A pair of these holds a printer's display board in front of two horizontal beams, 72 mm either side of the middle. Positions are from the centre line of the upper beam's top face. Both beams are 20 mm square, their outer faces flush 10 mm out; the lower one spans 41 to 61 mm down. An M4 nut slides in the slot on top, and the outer face has a slot opening 9 mm wide with 45° flanks. The board's back leans 17° from upright. Its M3 screws meet it 14.8 mm out and 8.3 mm down, and 26.5 mm out and 46.5 mm down. They reach 7.4 mm behind it. The board's top edge lies 1.1 mm down, and a faceplate stands 8 mm in front of the board, the top of its back 21.9 mm out. On the beam's top a cover ends 66.5 mm either side of the middle. On one side a knob's solder pins stand 1.9 mm out of the back, 14 to 20 mm down. A finger may press the knob with 20 N. Annual need is 4,000.

A sloping seat, a hook over the beam and a key in one piece suit moulding, and 4,000 a year from one small mould justify it. Glass-filled nylon PA6-GF30 is stiff and holds a tapped M3 thread.

A 3.5 mm arm lies on the beam's top and takes the M4 screw. The back runs down flat against both beams, so a push on the knob goes straight into them. The same flat back stops the bracket from turning about its one screw. A 1.4 mm key lies in the outer slot.

The front leans 17° and carries the board on two tapped holes, 40 mm apart along the slope. Behind the knob the seat is cut back over a height of 11 mm, clear of pins and solder.

The bracket is 9.5 mm wide and symmetrical about its parting, so the same piece serves left and right. A window right through and a shallow pocket in each flank core it out, but not evenly: the walls at the window are 2.2 mm thick, and the plastic round both screws is about 6 mm, as their holes are drilled later. It cools last there and may hold voids where the threads are cut, so the first mouldings must be sawn through at both screws before the mould is passed. All sides have draft, and the holes are drilled in a jig.

CAD program (build123d, mm):

```python
"""Display bracket."""

import math
from build123d import *

PROFILE = 20
SLOT = [(4.5, 10), (3.1, 8.6), (3.1, 8.2), (5.5, 8.2), (5.5, 6.6), (2.8, 3.9)]  # one flank, from the face inward
FACE = PROFILE / 2
KEY = 1.4
BEAM_R = 97
MOTOR_HOLE_Z = -5
DRAFT = 0.5
M4_CLEAR = 4.5
MOTOR_BOLTS = 31
BASE_H = MOTOR_BOLTS + 2 * (FACE + MOTOR_HOLE_Z) + PROFILE
PCB_T = 1.6
DISPLAY_AT, DISPLAY_LEAN = (0, -132.5, 35), 17
FACEPLATE_T = 5
DISPLAY_SCREW_YS = (23, -17)
DISPLAY_GAP = 8
CARRIER_Z = -FACEPLATE_T - DISPLAY_GAP
KNOB_AT = (63, 14)
BRACKET_W, BRACKET_ARM, BRACKET_REACH = 9.5, 3.5, (9, -21)
RELIEF_H, RELIEF_WALL = 11, 2.8  # the bracket's seat is cut back behind the encoder, for its pins and their solder
CUT = Mode.SUBTRACT
PITCH = {2: 0.4, 2.5: 0.45, 3: 0.5, 4: 0.7, 5: 0.8, 6: 1}


def sin(degrees):
    return math.sin(math.radians(degrees))


def cos(degrees):
    return math.cos(math.radians(degrees))


def tan(degrees):
    return math.tan(math.radians(degrees))


def at(origin, z_dir, x_dir=None):
    """The place at origin whose z points along z_dir."""
    return Plane(origin=origin, x_dir=x_dir, z_dir=z_dir).location


def point(place, *xyz):
    return [round(v, 4) for v in (place * Pos(*(xyz or (0, 0, 0)))).position]


def outline(points, plane=Plane.XY):
    """A sketch through (x, y) or (x, y, corner radius)."""
    area = sum(a[0] * b[1] - b[0] * a[1] for a, b in zip(points, points[1:] + points[:1]))
    with BuildSketch(plane) as sketch:
        Polygon(*[p[:2] for p in (points if area > 0 else points[::-1])], align=None)
        for x, y, radius in (p for p in points if len(p) == 3):
            fillet(sketch.vertices().sort_by_distance((x, y, 0))[0], radius)
    return sketch.sketch


def section(points):
    """Half the section of a round piece, as (radius, z)."""
    return outline(points, Plane.XZ)


def hole(start, along, d, depth, **more):
    return {"at": list(start), "along": list(along), "d": d, "depth": depth, **more}


def tapped(start, along, size, thread, depth=None, pitch=None):
    fine = {"pitch": pitch} if pitch else {}
    pitch = pitch or PITCH[size]
    return hole(start, along, round(size - pitch, 2), depth or thread + 2 * pitch, tap=size, tap_depth=thread, **fine)


def drill(holes):
    """Cuts drilled, tapped and countersunk holes, with the drill's point, from the piece in hand."""
    for h in holes:
        r, wide = h.get("ream", h["d"]) / 2, h.get("tap", 0) / 2
        mouth = [(wide, 0), (wide, -h["tap_depth"]), (r, -h["tap_depth"])] if wide else [(r, 0)]
        if sink := h.get("countersink", 0) / 2:
            mouth = [(sink, 0), (r, r - sink)]
        bore = revolve(section([(0, 0), *mouth, (r, -h["depth"]), (0, -h["depth"] - r / tan(59))]), Axis.Z, mode=Mode.PRIVATE)
        add(at(h["at"], [-v for v in h["along"]]) * bore, mode=CUT)


def tapered(sketch, height, angle):
    """Prisms that stand on z = 0 and narrow upward by the draft angle."""
    prisms = [Solid.extrude(face, (0, 0, height)) for face in sketch.faces()]
    return [prism.draft([f for f in prism.faces() if abs(f.normal_at().Z) < 0.5], Plane.XY, angle) for prism in prisms]


def drafted(sketch, height, angle=DRAFT):
    """Extrudes both ways from the parting, narrowing toward each end."""
    halves = tapered(sketch, height / 2, angle)
    add(halves + [half.mirror(Plane.XY) for half in halves])


def cored(sketch, height, web=0):
    """Cores openings from both faces, narrowing toward the parting, and leaves a web there."""
    cores = [core.moved(Pos(0, 0, -height / 2)) for core in tapered(sketch, (height - web) / 2, DRAFT)]
    add(cores, mode=CUT)
    add([core.mirror(Plane.XY) for core in cores], mode=CUT)


DISPLAY = Pos(*DISPLAY_AT) * Rot(90 - DISPLAY_LEAN, 0, 0)


def on_bracket(y, z):
    """A point of the display in the bracket's plane: x inward from the beam's centre line, away from the board, so that outward is negative; y up from the beam's top."""
    p = point(DISPLAY, 0, y, z)
    return (p[1] + BEAM_R, p[2] - BASE_H)


CARRIER_BACK = CARRIER_Z - PCB_T
BRACKET_HOLES = [hole((0, BRACKET_ARM, 0), (0, -1, 0), M4_CLEAR, BRACKET_ARM + 1),
                 *[tapped((*on_bracket(y, CARRIER_BACK), 0), (cos(DISPLAY_LEAN), -sin(DISPLAY_LEAN), 0), 3, 8.5) for y in DISPLAY_SCREW_YS]]


def bracket_moulding():
    foot = on_bracket(DISPLAY_SCREW_YS[1] - 3, CARRIER_BACK)

    def slope(y, inward=0):
        return foot[0] + (y - foot[1]) * tan(DISPLAY_LEAN) + inward

    flank = SLOT[0][0] - 0.3
    key = [(-FACE, -FACE - flank), (KEY - FACE, KEY - FACE - flank), (KEY - FACE, flank - FACE - KEY), (-FACE, flank - FACE)]  # in the beam's outer slot
    top, bottom = (on_bracket(KNOB_AT[1] + side * RELIEF_H / 2, CARRIER_BACK) for side in (1, -1))
    floor, window = -FACE - RELIEF_WALL, bottom[1] - RELIEF_WALL
    relief = [top, (floor, top[1] - (floor - top[0]) * tan(DISPLAY_LEAN), 1), (floor, bottom[1], 1.5), bottom]
    with BuildPart() as part:
        drafted(outline([(BRACKET_REACH[0], 0), (BRACKET_REACH[0], BRACKET_ARM, 1), (BRACKET_REACH[1], BRACKET_ARM, 1), (BRACKET_REACH[1], 0), (slope(0), 0), *relief, (*foot, 1),
                         (-FACE, foot[1] - (-FACE - foot[0]) * tan(DISPLAY_LEAN), 1), *key, (-FACE, 0)]), BRACKET_W)
        cored(outline([(slope(window, 2.3), window, 0.6), (slope(-44, 2.3), -44, 0.8), (-FACE - 2.2, -47.7, 0.8), (-FACE - 2.2, window, 0.6)]), BRACKET_W)
        cored(outline([(slope(-6, 1.5), -6, 0.4), (slope(-10.5, 1.5), -10.5, 0.4), (-FACE - 0.8, -10.5, 0.4), (-FACE - 0.8, -6, 0.4)]), BRACKET_W, 6)
    return part.part


with BuildPart() as part:
    add(bracket_moulding())
    drill(BRACKET_HOLES)

result = part.part
```
